Lower half of a spraying drone's electronics nose, 2,000 a year. Datum: middle of the front rail's top face.

- Rail: 25.4 wide, 38.1 high; M5 bolts pass down through it at ±76.
- Cover: seals on a 2 mm gasket at 34 up. Outline corners: ±122 at 80 ahead, ±179 at 47 ahead, ±195 at 43 behind. Four M3 side screws at 42 up, 25 ahead and 22 behind.
- Circuit board: underside 21 up. M3 points over the rail at ±30 and ±96; 42 ahead at ±30 and ±83.5, on 50 mm pillars.
- Sensor bracket: underneath, 46 down; M4 screws at 0 and ±70, 24 ahead. It is also tied to the rail.
- Cables enter from below, behind the rail: four plugs 21 × 10.4, two lugs 15 wide, five thin leads.
- A folded arm, 57 across, passes in front on the left (as seen from the front), axis 95 ahead and 19 down.
- The arm's clip, 22 wide, sits round the rail at 121 on the right and reaches forward; its bolt's head ends 6.8 up.
- Cast corners take the rail's ends from ±132 outward and rise 7 above it.
- 2 kg at 3 g; sun and hosing.

The shape must step over the rail, hang down in front of it and carry many fixing points, so I mould it in one piece. ASA stands sun, and the wall is 3 mm, but 4.1 to 4.7 at the tray's sides and rear, whose rim carries gasket and lip.

A shelf passes 8 mm above the rail on two feet, cored to wall thickness. Metal bushes in their 8 mm holes let the bolts clamp metal instead of plastic. The chin in front is scooped on the left for the folded arm, and a tunnel, 24 wide, cuts through it on the right for the clip. Bosses for melted-in inserts take the board: four on the shelf, four low in the chin under the pillars. Two ribs, 1.5 thick at the top, stiffen the shelf toward its rear: the left one runs down into the chin, where it is 2.9 thick, and the right one stands on the tunnel's roof.

Behind the gasket a lip stands 7 mm up, so water that passes the foam meets a wall. A 3 mm hole drains the chin left of the clip's tunnel. The pocket right of the tunnel would hold about 20 ml of water beside the electronics, so it has its own 3 mm hole through the floor, 142 to the right and 38 ahead. Cable holes of 24, 18 and 12 mm let plugs and lugs through before grommets close them; one more 12 mm hole takes a breather. The cover's screws go into four tabs. Their holes lie across the mould's pull, so they are drilled in a jig.

The model, in build123d:

```python
"""Nose housing. The origin is the drone's centre, level with the middle of the rails; the brief's datum lies at (0, -170, 19.05). Ahead is -Y, up is +Z, and left, as seen from the front, is -X."""

import functools
import math
from build123d import *

DRAFT = 2  # degrees
FRAME = 170  # centre to rail centre
RAIL_H = 38.1
SPIGOT_BOLTS = (49, 94)  # the rail's bolts, from where the middles of two rails cross
MOUNT_AT = FRAME - SPIGOT_BOLTS[1]  # the inner bolts also hold the nose
CLIP_W = 22
CLIP_AT = FRAME - SPIGOT_BOLTS[0]
LIMITER_D = 8
SHELF = 27
NOSE_WALL = 3
NOSE_EDGE = 6
NOSE_REAR = -127
SEAM = 53
NOSE_SPACER = 8
NOSE_LIP = (122, -250, SEAM)
NOSE_CHIN = (124, -225, -RAIL_H / 2 - NOSE_SPACER)
NOSE_CHEEK = (179, -217, SEAM)
NOSE_JAW = (171, -221, 34)
NOSE_EAR = (195, NOSE_REAR, SEAM)
CHIN_REAR, CHIN_LEFT, CHIN_RIGHT, SCOOP = -185, ((-136, -185), (-158, -222)), ((170, -207), (134, -194)), ((-155, -221), (-10, -242))
NOSE_TAB_AT, NOSE_TAB_W, NOSE_TAB_T, NOSE_SCREW_Z = (22, 70), 14, 3, 61
NOSE_FOOT_D = 20
NOSE_RIB_X, NOSE_RIB_T, NOSE_RIB_FRONT, NOSE_RIB_TOP = 114, 1.5, -212, 50  # beside the board; the thickness is that of their top edge
UPSTAND_H, UPSTAND_OUT, UPSTAND_IN, WEEPS, WEEP_D = 7, 3.3, 4.7, ((50, -216), (142, -208)), 3  # a lip stands behind the gasket all round, and a hole drains the chin on each side of the clip's tunnel
GROMMET_Y, HARNESS_HOLE, LUG_HOLE, LEAD_HOLE = -146, 24, 18, 12  # each lets its plug or lug through
FRONT_WAY, REAR_WAY, LEAD_WAY, SPRAY_WAY, RADAR_WAY, CAMERA_WAY, ANTENNA_WAY = 97, 70, 16, 49, -48, 35, 123  # the grommets, from the middle
HARNESS_WAYS, LEAD_WAYS, SIGNAL_WAYS = (-FRONT_WAY, FRONT_WAY, REAR_WAY, -REAR_WAY), (LEAD_WAY, -LEAD_WAY), (RADAR_WAY, CAMERA_WAY, -ANTENNA_WAY)
BREATHER_AT = (0, -FRAME)
NOSE_HOLES = [(x, GROMMET_Y, d) for ways, d in ((HARNESS_WAYS, HARNESS_HOLE), (LEAD_WAYS, LUG_HOLE), ((*SIGNAL_WAYS, SPRAY_WAY, ANTENNA_WAY), LEAD_HOLE)) for x in ways] + [(*BREATHER_AT, LEAD_HOLE)]
BRACKET_SCREW_X = (-70, 0, 70)
BRACKET_SCREW_Y = -194
BOARD_Y = -199
BOARD_Z = 40
BOARD_ROWS, POST_X, BOARD_SCREW_X = (-13, 29), 30, ((FRONT_WAY + REAR_WAY) / 2, 96)
BOARD_POSTS = [(side * POST_X, y) for y in BOARD_ROWS for side in (-1, 1)]
BOARD_SCREWS = [(side * x, y) for x, y in zip(BOARD_SCREW_X, BOARD_ROWS) for side in (-1, 1)]
PILLAR_H = 50
UP = (Align.CENTER, Align.CENTER, Align.MIN)
DOWN = (Align.CENTER, Align.CENTER, Align.MAX)


def tan(degrees):
    return math.tan(math.radians(degrees))


def drill(at, along, d, depth):
    """A plain hole from a point, along a direction."""
    with Locations(Plane(at, z_dir=along)):
        Cylinder(d / 2, depth, align=UP, mode=Mode.SUBTRACT)


def facet(a, b, c):
    """The plane through three corners that run anticlockwise as seen from outside."""
    return Plane(a, z_dir=(Vector(b) - Vector(a)).cross(Vector(c) - Vector(a)))


def wall(a, b, lean):
    """An upright plane from a to b with the outside on the right, that leans inward as it rises."""
    out = Vector(b[1] - a[1], a[0] - b[0], 0).normalized()
    return Plane(a, z_dir=out + Vector(0, 0, tan(lean)))


def both_sides(*planes):
    return [Plane((side * p.origin.X, p.origin.Y, p.origin.Z), z_dir=(side * p.z_dir.X, p.z_dir.Y, p.z_dir.Z)) for p in planes for side in (1, -1)]


def level(z, way):
    return Plane((0, 0, z), z_dir=(0, 0, way))


def faceted(planes, edge=0, inset=0):
    """The convex body behind these planes, with rounded edges; an inset gives the room inside its wall."""
    with BuildPart() as body:
        Box(900, 900, 900)
        for plane in planes:
            split(bisect_by=plane.offset(-(edge or inset)), keep=Keep.BOTTOM)
        if edge:
            offset(amount=edge - inset, kind=Kind.ARC)
    return body.part


NOSE_SIDE = Plane(NOSE_CHEEK, x_dir=Vector(NOSE_EAR) - Vector(NOSE_CHEEK), z_dir=wall(NOSE_CHEEK, NOSE_EAR, 1).z_dir)
NOSE_SCREWS = both_sides(*[Plane(NOSE_SIDE.from_local_coords((s, NOSE_SCREW_Z - SEAM, 0)), z_dir=NOSE_SIDE.z_dir) for s in NOSE_TAB_AT])


def across(point):
    return -point[0], *point[1:]


@functools.cache
def housing_body(inset=0):
    """The tray and its chin, which leaves room for rail, corners, clip and the folded arm."""
    flat = lambda line: [(*p, SHELF) for p in line]
    roof = level(SHELF, 1)
    with BuildPart() as body:
        add(faceted([level(NOSE_CHIN[2], -1), facet(across(NOSE_CHIN), NOSE_CHIN, NOSE_LIP), *both_sides(facet(NOSE_LIP, NOSE_CHIN, NOSE_JAW), wall(NOSE_LIP, NOSE_CHEEK, -DRAFT), wall(NOSE_CHEEK, NOSE_EAR, -DRAFT)),
                     level(SEAM + 20, 1), Plane.ZX.offset(NOSE_REAR + 20)], NOSE_EDGE, inset))
        split(bisect_by=wall(NOSE_EAR, across(NOSE_EAR), -DRAFT).offset(-inset), keep=Keep.BOTTOM)
        tunnel = [wall((CLIP_AT + side * (CLIP_W / 2 + 1), 0, SHELF), (CLIP_AT + side * (CLIP_W / 2 + 1), side, SHELF), 1) for side in (1, -1)]
        for planes in ([wall((0, CHIN_REAR, SHELF), (1, CHIN_REAR, SHELF), 1.5)], [wall(*flat(CHIN_LEFT[::-1]), 6)], [wall(*flat(SCOOP[::-1]), 4)], tunnel,
                       [wall(*flat(CHIN_RIGHT[::-1]), 1.5), wall((CLIP_AT, 0, 0), (CLIP_AT, -1, 0), 0)]):
            add(faceted([roof, *planes], inset=-inset), mode=Mode.SUBTRACT)
    return body.part


BOARD_HOLES = [(x, BOARD_Y + y) for x, y in BOARD_POSTS + BOARD_SCREWS]
CHIN_FLOOR = NOSE_CHIN[2]
SEAM_CORNERS = [NOSE_LIP, NOSE_CHEEK, NOSE_EAR, across(NOSE_EAR), across(NOSE_CHEEK), across(NOSE_LIP)]


def gasket_corners(inset):
    """The seam's outline as (x, y, radius), anticlockwise from the front."""
    ring = [(p, 1 if p[1] == NOSE_REAR else NOSE_EDGE - inset) for p in SEAM_CORNERS]
    out = []
    for (a, _), (b, radius), (c, _) in zip(ring[-1:] + ring, ring, ring[1:] + ring):
        n, m = wall(a, b, 0).z_dir, wall(b, c, 0).z_dir
        corner = Vector(b) - (n + m) * inset / (1 + n.dot(m))
        out.append((corner.X, corner.Y, radius))
    return out


def rounded_outline(corners):
    """A face from corners (x, y, radius)."""
    with BuildSketch() as outline:
        Polygon(*[c[:2] for c in corners], align=None)
        for x, y, radius in corners:
            if radius:
                fillet(outline.vertices().sort_by_distance((x, y, 0))[0], radius)
    return outline.sketch


moulded = False

with BuildPart() as housing:
    add(housing_body())
    with Locations((MOUNT_AT, -FRAME, RAIL_H / 2), (-MOUNT_AT, -FRAME, RAIL_H / 2)):
        Cone(NOSE_FOOT_D / 2, NOSE_FOOT_D / 2 + 0.4, SHELF + 1 - RAIL_H / 2, align=UP)
    split(bisect_by=Plane.XY.offset(SEAM), keep=Keep.BOTTOM)
    extrude(Plane.XY.offset(SEAM) * rounded_outline(gasket_corners(UPSTAND_OUT)), UPSTAND_H, taper=DRAFT + 0.5)
    with BuildPart(mode=Mode.SUBTRACT):
        add(housing_body(NOSE_WALL))
        extrude(Plane.XY.offset(SEAM) * rounded_outline(gasket_corners(NOSE_WALL)), UPSTAND_H + 1)
        add(faceted([wall(a, b, -0.6) for a, b in zip(SEAM_CORNERS, SEAM_CORNERS[1:] + SEAM_CORNERS)], inset=UPSTAND_IN), mode=Mode.INTERSECT)
    with BuildPart():  # ribs
        with BuildSketch(Plane.XY.offset(NOSE_RIB_TOP)):
            with Locations((NOSE_RIB_X, NOSE_RIB_FRONT), (-NOSE_RIB_X, NOSE_RIB_FRONT)):
                Rectangle(NOSE_RIB_T, NOSE_REAR - NOSE_RIB_FRONT, align=(Align.CENTER, Align.MIN))
        extrude(amount=CHIN_FLOOR - NOSE_RIB_TOP, taper=-0.55)
        add(housing_body(NOSE_WALL), mode=Mode.INTERSECT)
    for x, y in WEEPS:
        drill((x, y, CHIN_FLOOR), (0, 0, 1), WEEP_D, NOSE_WALL + 1)
    for x in (MOUNT_AT, -MOUNT_AT):  # feet on the rail, cored to the wall's thickness
        with Locations((x, -FRAME, RAIL_H / 2 + NOSE_WALL)):
            Cone(NOSE_FOOT_D / 2 - NOSE_WALL, NOSE_FOOT_D / 2 - NOSE_WALL + 0.3, SHELF - RAIL_H / 2 + 1, align=UP, mode=Mode.SUBTRACT)
        drill((x, -FRAME, SHELF), (0, 0, -1), LIMITER_D, 10)
    for x, y in BOARD_HOLES:  # bosses for the board: on the shelf, or in the chin under a pillar
        top = BOARD_Z if y > CHIN_REAR else BOARD_Z - PILLAR_H
        floor = (SHELF if y > CHIN_REAR else CHIN_FLOOR) + NOSE_WALL
        with Locations((x, y, top)):
            Cone(4.4, 4, top - floor + 1, align=DOWN)
        drill((x, y, top), (0, 0, -1), 4, 5)
        with Locations((x, y, top - 5)):
            Cone(1.6, 1.75, top - 5 - floor, align=DOWN, mode=Mode.SUBTRACT)
    for x in BRACKET_SCREW_X:
        with Locations((x, BRACKET_SCREW_Y, CHIN_FLOOR + 1)):
            Cone(5.3, 5, 11, align=UP)
        drill((x, BRACKET_SCREW_Y, CHIN_FLOOR), (0, 0, 1), 5, 9.5)
    for seat in NOSE_SCREWS:  # tabs inside the cover
        out = Vector(seat.z_dir.X, seat.z_dir.Y, 0).normalized()
        with BuildSketch(Plane(seat.origin + Vector(0, 0, SHELF + 2 - NOSE_SCREW_Z), x_dir=out)):
            with Locations((-NOSE_WALL - NOSE_TAB_T / 2, 0)):
                Rectangle(NOSE_TAB_T + 2 * (NOSE_SCREW_Z - SHELF - 2) * tan(0.6), NOSE_TAB_W)
        extrude(amount=NOSE_SCREW_Z + 6 - SHELF - 2, taper=0.6)
        if not moulded:
            drill(seat.origin, -seat.z_dir, 4, NOSE_WALL + NOSE_TAB_T + 1)
    for x, y, d in NOSE_HOLES:
        drill((x, y, SHELF - 1), (0, 0, 1), d, NOSE_WALL + 2)

result = housing.part
```
